Background: a robot's shoulder casting is open on one side, where a toothed belt runs. This cover closes it against dust, splashes and fingers.

Requirements, with the origin on the shoulder axis, Y up, and Z = 0 on the cover's seating face:

- Match the rim: lobes of 75 mm radius at (0, 0) and (−83, −120), joined by hollow flanks of 200 mm radius about (−261, 92) and 130 mm about (117, −170).
- M5 threads, 8.5 mm deep, at (−33, 61), (65, −4), (15, −73), (−21, −133), (−48, −173), (−149, −125), (−131, −75) and (−75, −14). A gasket 0.8 mm thick when squeezed lies between.
- Clear the pulleys and shaft end, which stand up to 16.2 mm above Z = 0 within 34 mm of (0, 0) and (−76, −109), and the belt between them, which stands up to 14.2 mm high and reaches 33 mm to each side of their centre line.
- Take knocks from students; look the same as the painted castings.
- 300 a year.

A curved shell that must take knocks and match painted castings is itself best cast: sand-cast A356, with the rim faced and drilled and the screw pockets milled afterwards. At 300 a year a pattern pays, and a die doesn't.

Walls are 3.5 mm, but only 3.1 mm round the screw pockets. The border stands 18 mm high, so it has only 14.5 mm inside, too little for the 16.2 mm shaft end. A raised band along the belt's path goes up to 23 mm, which gives 19.5 mm inside and 3.3 mm of clearance. Only the band is that high, so the cover looks and stays slim at its edge.

Each screw sits in a pocket that is open toward the outside, on a floor 4 mm thick. An M5×12 then reaches 12 − 4 − 0.8 = 7.2 mm into its thread, and the head lies below the skin. Sides lean 1° so the pattern draws, and the outer edges are rounded by 8 and 10 mm.

The part in CadQuery (millimetres):

```python
"""Near shoulder cover. The shoulder axis is at (100, 442) here; Z = 0 is the seating face, and Z points outward."""

import math
import cadquery as cq

SHOULDER = (100, 442)
DRAFT = 1
POCKET_DRAFT = 2
STOCK = 2
CLEAR = {3: 3.4, 4: 4.5, 5: 5.5}
COVER_WALL = 3.5
COVER_SEAT = 4
COVER_POCKET = 14.5
COVER_SCREW = 5
LOBE, LOWER_LOBE = 75, (17, 322)
TURRET_OUTLINE = [(*SHOULDER, LOBE), (-161, 534, -200), (*LOWER_LOBE, LOBE), (217, 272, -130)]
SHOULDER_SCREWS = [(67, 503, 118), (165, 438, -15), (115, 369, -40), (79, 309, -15), (52, 269, -55), (-49, 317, 185), (-31, 367, 137), (25, 428, 160)]  # x, y, way out
SHOULDER_BAND = [(*SHOULDER, 69), (-112, 458, -141), (-43, 316, 13), (*LOWER_LOBE, 73), (42, 267, 13), (149, 273, -93)]
SHOULDER_LOW, SHOULDER_HIGH = 18, 23
POCKET_RUN = 16


def polar(radius, angle, centre=(0, 0)):
    return centre[0] + radius * math.cos(math.radians(angle)), centre[1] + radius * math.sin(math.radians(angle))


def arcs(circles, inset=0):
    """The arcs of an outline as (centre, radius, first angle, last angle); tangents join each to the next."""
    normals = [math.degrees(math.atan2(b[1] - a[1], b[0] - a[0]) - math.acos((a[2] - b[2]) / math.dist(a[:2], b[:2]))) for a, b in zip(circles, circles[1:] + circles[:1])]
    found = []
    for (x, y, r), first, last in zip(circles, normals[-1:] + normals, normals):
        sweep = (last - first) % 360 if r > 0 else -((first - last) % 360)
        found.append(((x, y), r - inset, first, first + sweep))
    return found


def outline(circles, inset=0, z=0):
    path = cq.Workplane("XY", origin=(0, 0, z))
    for i, (centre, r, first, last) in enumerate(arcs(circles, inset)):
        start, middle, end = [polar(r, angle, centre) for angle in (first, (first + last) / 2, last)]
        path = path.lineTo(*start) if i else path.moveTo(*start)
        path = path.threePointArc(middle, end)
    return path.close().val()


def drafted(circles, z0, z1, inset=0, draft=DRAFT, edge=0):
    """The outline at z0, narrowing toward z1, where its edge may be rounded."""
    narrowed = inset + abs(z1 - z0) * math.tan(math.radians(draft))
    part = cq.Workplane(obj=cq.Solid.makeLoft([outline(circles, inset, z0), outline(circles, narrowed, z1)], True))
    if edge:
        part = part.faces(">Z").edges().fillet(edge)
    return part


def standing(circles, z0, z1):
    """A pad or a core print: the outline at z1, widening toward z0."""
    return drafted(circles, z0, z1, -abs(z1 - z0) * math.tan(math.radians(DRAFT)))


skin = drafted(TURRET_OUTLINE, -STOCK, SHOULDER_LOW, edge=8).union(
    drafted(SHOULDER_BAND, 2, SHOULDER_HIGH, edge=10)
)

core = drafted(TURRET_OUTLINE, -STOCK - 1, SHOULDER_LOW - COVER_WALL, COVER_WALL, POCKET_DRAFT, 4.5).union(
    drafted(SHOULDER_BAND, SHOULDER_LOW - 5, SHOULDER_HIGH - COVER_WALL, 6, 20)
)

# Bosses that run into the wall
boss_radius = COVER_POCKET / 2 + 3
for x, y, way in SHOULDER_SCREWS:
    boss = [(x, y, boss_radius), (*polar(20, way, (x, y)), boss_radius)]
    core = core.cut(standing(boss, SHOULDER_HIGH, -STOCK - 2))

cover = skin.cut(core)

# rim
rim = cq.Workplane("XY").box(242, 278, STOCK + 1, centered=False).translate((-62, 243, -STOCK - 1))
cover = cover.cut(rim)

# screws
screws = (
    cq.Workplane("XY", origin=(0, 0, -0.1))
    .pushPoints([(x, y) for x, y, _ in SHOULDER_SCREWS])
    .circle(CLEAR[COVER_SCREW] / 2)
    .extrude(COVER_SEAT + 1.1)
)
cover = cover.cut(screws)

# screw pockets, open toward the edge
for x, y, way in SHOULDER_SCREWS:
    pocket = (
        cq.Workplane("XY", origin=(0, 0, COVER_SEAT))
        .pushPoints([polar(POCKET_RUN / 2, way, (x, y))])
        .slot2D(POCKET_RUN + COVER_POCKET, COVER_POCKET, way)
        .extrude(SHOULDER_HIGH + 1 - COVER_SEAT)
    )
    cover = cover.cut(pocket)

result = cover
```
